The stem of a DN50 butterfly valve, 5,000 a year, turns the disc with 10 Nm and carries the 2,120 N that 10 bar puts on it. Heights are from the pipe's axis: bushes of 9.5 mm bore from -45 (a closed floor) to -33, and of 14 mm bore from 33 to 53 and from 110.35 to 130.35; a disc with a 10 × 10.5 mm socket from -20 to -3, its longer side in the disc's plane, and 14 mm bores beyond it; a rubber liner between disc and bushes, with holes of 13.2 mm above and 8.7 mm below that grip the stem; two O-rings of 10.5 × 2 mm inside the top bush; and a 14 × 1 mm DIN 471 circlip lying on that bush under a plate at 131.5. A lever or actuator with an 11 mm square socket sits on a shoulder at 134, and the stem may reach 150 inside it; with it removed, the fitter must still see how the disc stands.

Bending decides the material. The foot bearing takes about 1,120 N, and 18.5 mm away, where the 9.4 mm journal begins, that gives 250 MPa. Annealed 304 would yield, so I use 420, turned from bar, milled, hardened, tempered and ground.

The main diameter is 13.9 mm, 0.1 mm under the bushes. The lower end stops 1 mm above the closed floor, so the circlip on the top bush sets the height.

The disc's drive is milled to 9.95 × 10.45 mm. Being oblong, it can't go in a quarter turn out. A 2 mm slot across the top end lies in the disc's plane and shows its position.

The O-ring grooves are 10.7 mm in diameter, which squeezes the cord by 17.5%. The top square measures 10.95 mm and runs from 134 to 150. Chamfers of 1 mm at the lower end and at the journal's shoulder lead the stem into rubber and bushes. The shoulder above the drive's flats, at -1, has none as drawn: its sharp 13.9 mm edge overlaps the liner's 13.2 mm hole by 0.35 mm a side and can cut the rubber on the way in. It must get a 1 mm chamfer too.

CAD program (FreeCAD, mm):

```python
"""Stem."""

import FreeCAD as App
import Part
from FreeCAD import Vector

TOP = 138
RECESS_H = 6.5
CLIP_POCKET_H = 1.15
STEM_D = 14
JOURNAL_D = 9.5
PLAY = 0.1
SQUARE_PLAY = 0.05
TOP_SQUARE, STEM_OUT, SQUARE_SUNK = 11, 12, 4  # ISO 5211 parallel square, starting below the face of the valve's top flange, which is at TOP
INDEX_W, INDEX_DEPTH = 2, 1  # a slot in the stem's end shows how the disc stands
DRIVE, DRIVE_TOP, DRIVE_END, STEM_END = (10, 10.5), -1, -20, -44  # oblong, so that the disc fits only in line with the slot
O_GROOVE_D = 10.7
O_GROOVE_W = 2.65
O_HEIGHTS = (TOP - 15, TOP - 22)
CLIP_GROOVE_D = 13.4
CLIP_GROOVE_W = 1.1
CLIP_Z = TOP - RECESS_H - CLIP_POCKET_H
CHAMFER = 1

radius, journal, head = (STEM_D - PLAY) / 2, (JOURNAL_D - PLAY) / 2, TOP + STEM_OUT

# Half section, from the head down
section = [(0, head), (radius - CHAMFER, head), (radius, head - CHAMFER)]
grooves = [(CLIP_GROOVE_D / 2, CLIP_Z, CLIP_GROOVE_W)]
grooves += [(O_GROOVE_D / 2, z - O_GROOVE_W / 2, O_GROOVE_W) for z in O_HEIGHTS]
for bottom, z, width in grooves:
    section += [(radius, z + width), (bottom, z + width), (bottom, z), (radius, z)]
section += [
    (radius, DRIVE_END + CHAMFER),
    (radius - CHAMFER, DRIVE_END),
    (journal, DRIVE_END),
    (journal, STEM_END + CHAMFER),
    (journal - CHAMFER, STEM_END),
    (0, STEM_END),
    (0, head),
]
profile = Part.Face(Part.makePolygon([Vector(x, 0, z) for x, z in section]))
stem = profile.revolve(Vector(0, 0, 0), Vector(0, 0, 1), 360)

for flats, z0, z1 in (((TOP_SQUARE, TOP_SQUARE), TOP - SQUARE_SUNK, head), (DRIVE, DRIVE_END, DRIVE_TOP)):
    x, y = [across - SQUARE_PLAY for across in flats]
    around = Part.makeCylinder(STEM_D, z1 - z0, Vector(0, 0, z0))
    stem = stem.cut(around.cut(Part.makeBox(x, y, z1 - z0, Vector(-x / 2, -y / 2, z0))))

stem = stem.cut(Part.makeBox(INDEX_W, STEM_D, INDEX_DEPTH, Vector(-INDEX_W / 2, -STEM_D / 2, head - INDEX_DEPTH)))

result = stem.removeSplitter()
Part.show(result)
```
